This is the front half of a chest-worn control box with a stop key that must be found by feel but not pressed by accident. The datum is the centre of the joint with the back half, z outward.

- Back half: an oval, 118 × 72 mm, with 2 mm walls. Along its straight flanks a lip stands 1.5 mm into the front half, 0.3 mm from the wall. Two tongues, 3.6 mm wide, rise to z 3.5 and close the side buttons' slots under the stems.
- Board: 100 × 62 × 1.6 mm, its corners rounded by 27 mm, underside on the joint. Four 2.9 mm tapping screws come through it from behind at (±35, ±18).
- Stop key: an oval, 52 × 31 mm, its face at z 14.5. Its 56 × 35 mm shoulder has its upper side at z 9. Springs press it outward with 5 N, and it moves 2.2 mm inward.
- Two side buttons: 3.5 mm stems at z 5.6. They point from (±23, 0) toward +y, turned 8° to the ends, and finish 34.35 mm from there.
- Lead: a boot with a 6 mm neck at x 59, in the joint.
- Room outward: 20 mm. IP22.
- One per set, 100 sets a year.

A face at z 15 leaves the stop key sunk by 0.5 mm, so a flat object that leans on the box does not press it.

The key runs in an oval hole with 0.3 mm of play all round. A 2 mm collar behind the face makes the hole 6 mm long, which guides the key when it is pushed off centre. The collar's lower edge, at z 9, holds the key's shoulder against the springs.

Each side button lies in a round notch, 2 mm deep. The stem's end stands 0.35 mm out of the notch's floor but 1.65 mm inside the flank, so it takes a fingertip. The stems' slots are 4.2 mm wide and open to the joint, because the board brings the stems in as the case closes.

Four 7 mm posts end at the board's upper side and take the screws in 2.3 mm pilot holes. Half of a 5.4 mm hole squeezes the lead's boot. Sintered PA12 gives collar, posts and notches in one piece; at 100 a year a mould would not pay. Walls are 2 mm and the outer edge is rounded by 6 mm.

The model, in FreeCAD:

```python
"""Controller front. Here z counts from the back of the closed box: the joint is at z 7, the face at z 22."""

import FreeCAD as App
import Part
from FreeCAD import Vector

SIDES = (1, -1)
PRINT_GAP = 0.3
BOARD_T = 1.6
CONTROLLER_L = 118
CONTROLLER_W = 72
CONTROLLER_SPLIT = 7
CONTROLLER_H = 22
CONTROLLER_EDGE = 6
KEY_L = 52
KEY_W = 31
KEY_COLLAR = 6
CLAM_WALL = 2
SIDE_KEY_ANGLE = 8
SIDE_KEY_Z = 4
SIDE_KEY_NOTCH = (6, 2)


def grid_of(width, height):
    return [(i * width / 2, j * height / 2) for i in (-1, 1) for j in (-1, 1)]


CONTROLLER_SCREWS = grid_of(70, 36)
BOOT_NECK = 6
BOOT_SQUEEZE = 0.6


def rod(d, z0, z1, at=(0, 0)):
    return Part.makeCylinder(d / 2, z1 - z0, Vector(at[0], at[1], z0))


def block(x, y, z):
    return Part.makeBox(x[1] - x[0], y[1] - y[0], z[1] - z[0], Vector(x[0], y[0], z[0]))


def both(width, middle=0):
    return middle - width / 2, middle + width / 2


def stadium(length, width, z, height):
    r = width / 2
    c = length / 2 - r
    wire = Part.Wire([
        Part.LineSegment(Vector(-c, -r, z), Vector(c, -r, z)).toShape(),
        Part.Arc(Vector(c, -r, z), Vector(c + r, 0, z), Vector(c, r, z)).toShape(),
        Part.LineSegment(Vector(c, r, z), Vector(-c, r, z)).toShape(),
        Part.Arc(Vector(-c, r, z), Vector(-c - r, 0, z), Vector(-c, -r, z)).toShape(),
    ])
    return Part.Face(wire).extrude(Vector(0, 0, height))


def round_top(shape, z, radius):
    return shape.makeFillet(radius, [e for e in shape.Edges if abs(e.CenterOfMass.z - z) < 0.001])


def clam_half(length, width, z_open, z_shut, edge, screws, screw_d):
    """The upper half has the screws' pilots."""
    floor = z_shut - CLAM_WALL
    room = stadium(length - 2 * CLAM_WALL, width - 2 * CLAM_WALL, z_open, floor - z_open)
    room = round_top(room, floor, edge - CLAM_WALL)
    half = stadium(length, width, z_open, z_shut - z_open)
    half = round_top(half, z_shut, edge).cut(room)
    half = half.fuse([rod(2.4 * screw_d, z_open + BOARD_T, floor + 1, at) for at in screws])
    half = half.cut([rod(0.8 * screw_d, z_open, floor - 0.5, at) for at in screws])
    boot = Part.makeCylinder((BOOT_NECK - BOOT_SQUEEZE) / 2, CLAM_WALL + 2,
                             Vector(length / 2 - CLAM_WALL - 1, 0, z_open), Vector(1, 0, 0))
    return half.cut(boot).removeSplitter()


SIDE_KEYS = [
    App.Placement(Vector(k * (CONTROLLER_L - CONTROLLER_W) / 2, 0, CONTROLLER_SPLIT + BOARD_T),
                  App.Rotation(Vector(0, 0, 1), -k * SIDE_KEY_ANGLE))
    for k in SIDES
]
KEY_UNDER, KEY_BOARD = CONTROLLER_H - KEY_COLLAR, CONTROLLER_SPLIT + BOARD_T

rim = CONTROLLER_W / 2
piece = clam_half(CONTROLLER_L, CONTROLLER_W, CONTROLLER_SPLIT, CONTROLLER_H, CONTROLLER_EDGE, CONTROLLER_SCREWS, 2.9)

# A collar guides the stop key
piece = piece.fuse(stadium(KEY_L + 4.6, KEY_W + 4.6, KEY_UNDER, KEY_COLLAR - 1))
piece = piece.cut(stadium(KEY_L + 2 * PRINT_GAP, KEY_W + 2 * PRINT_GAP, KEY_UNDER, KEY_COLLAR))

# The keys for mode and level lie in two notches of the flank
backing = block(both(12), (rim - 4.2, rim - CLAM_WALL + 0.2), (0.5, CONTROLLER_H - KEY_BOARD - 3))
slot = block(both(4.2), (rim - 5, rim + 1), (-BOARD_T, SIDE_KEY_Z + 2.1))
notch = rod(2 * SIDE_KEY_NOTCH[0], 0.5, CONTROLLER_H, (0, rim + SIDE_KEY_NOTCH[0] - SIDE_KEY_NOTCH[1]))
for place in SIDE_KEYS:
    matrix = place.toMatrix()
    piece = piece.fuse(backing.transformed(matrix))
    piece = piece.cut(slot.transformed(matrix))
    piece = piece.cut(notch.transformed(matrix))

result = piece.removeSplitter()
Part.show(result)
```
